- A pool cleaner's float tends to lift its rear wheel off the floor, by an estimated 0.9 N. This part holds the wheel down.
- It must weigh about 1.6 N under water. Some 79 % of that falls on the rear wheel at this place.
- Datum: a 5.4 mm hole in a level deck 3 mm thick. The part stands on the deck, centred over the hole.
- Fixing from below: a 10-32 screw, 12.7 mm long under its head.
- Room: a circle of 29 mm about the hole, between a wall and an axle seat, and 60 mm of height.
- Always in chlorinated water, and handled by owners during repairs.
- 30,000 a year.

The room is narrow, so density matters. Lead would be smaller but has no place in bathing water, and plated steel rusts once scratched. I choose 316 stainless bar.

A diameter of 28 mm nearly fills the circle. At 38 mm long the volume is 23 cm³. Less the water it displaces, that weighs 23 × (8 − 1) = 161 g, or 1.58 N. The rear wheel gets 0.79 × 1.58 = 1.25 N, which leaves about 0.35 N on the floor after the float's lift. That is a small margin, to be tested in water.

The bar is sawn to length, drilled and tapped, with no turning. The saw leaves a sharp rim at both ends, which can cut an owner's fingers. So each rim has a 0.5 mm chamfer, cut by a chamfering head after the saw; the two take off only 0.2 g. After the deck's 3 mm the screw reaches 9.7 mm into the bar, so 12 mm of thread lets it clamp before it bottoms.

The model, in build123d:

```python
"""Ballast."""

from build123d import *

BALLAST_D = 28
BALLAST_L = 38
BALLAST_THREAD = 12
SCREW_10_32 = (4.83, 25.4 / 32, 9.5, 3.3, 22.2)
SHORT_10_32 = (*SCREW_10_32[:4], 12.7)
STANDING = (Align.CENTER, Align.CENTER, Align.MIN)


def half_section(points, plane=Plane.XZ):
    """The half section of a round piece, from (radius, height) corners; a third number rounds that corner."""
    face = Face(Wire.make_polygon([p[:2] for p in points]))
    for p in points:
        if len(p) > 2:
            face = face.fillet_2d(p[2], [face.vertices().sort_by_distance((*p[:2], 0))[0]])
    return plane * face


thread, core = SHORT_10_32[0] / 2, (SHORT_10_32[0] - SHORT_10_32[1]) / 2
with BuildPart() as ballast:
    Cylinder(BALLAST_D / 2, BALLAST_L, align=STANDING)
    chamfer(ballast.edges().filter_by(GeomType.CIRCLE), 0.5)  # the saw leaves both rims sharp
    revolve(half_section([(0, 0), (thread, 0), (thread, BALLAST_THREAD), (core, BALLAST_THREAD), (core, BALLAST_THREAD + 2), (0, BALLAST_THREAD + 2 + 0.6 * core)]), Axis.Z, mode=Mode.SUBTRACT)

result = ballast.part
```
